- Job: closes the gap between a touch display's glass and the frame in front of it, keeps dust out and stops rattling.
- Display: 334 × 190 mm with 4 mm corners.
- Frame: its window is 326 × 182 mm with 3.5 mm corners, on the same centre. Nothing may show inside the window.
- The space between glass and frame is 1.0 mm deep when the screen is closed.
- Guests press on the glass, up to 100 N. The housing behind the display takes that load.
- Must stay in place on the frame while the display is laid in.
- Indoor air; 120 a year.

Fingers push the display away from the frame, so the seal has to follow it rather than carry it. Foam does that. I take 1.5 mm foam and let the closed screen squeeze it by a third, to the 1.0 mm available.

Outside, the outline is the display's, 334 × 190 mm. Inside, it stands back 1 mm from the window: 328 × 184 mm, with 4.5 mm corners. That leaves a strip 3 mm wide all round. An opening flush with the window would miss the need that nothing shows: the frame's recess is 334.6 × 190.6 mm, so the foam can be stuck down 0.3 mm off centre, and would then stand that far into the window. Set back, its sides keep 0.7 mm clear of the window even then.

So narrow a frame is limp. The foam is therefore self-adhesive on the side away from the glass, and is stuck down before the display goes in.

Laser cutting makes it in one piece, without corner joints that could leak dust, and needs no punch for 120 a year.

The model, in OpenSCAD:

```openscad
// Screen gasket.

$fn = 96;

GLASS = [326, 182];
DISPLAY = [334, 190, 11];
GASKET_FREE = 1.5;
GASKET_BACK = 1;  // the foam stands back from the window, so that it stays hidden when stuck down off centre

eps = 0.01;

module rounded(size, radius) {
    offset(r = radius)
        square([size[0] - 2 * radius, size[1] - 2 * radius], center = true);
}

module glass_outline(grow = 0) {
    rounded([GLASS[0] + 2 * grow, GLASS[1] + 2 * grow], 3.5 + grow);
}

module display_outline() {
    rounded([DISPLAY[0], DISPLAY[1]], 4);
}

module gasket() {
    difference() {
        linear_extrude(height = GASKET_FREE)  // squeezed by a third
            display_outline();
        translate([0, 0, -eps])
            linear_extrude(height = GASKET_FREE + 2 * eps)
                glass_outline(GASKET_BACK);
    }
}

gasket();
```
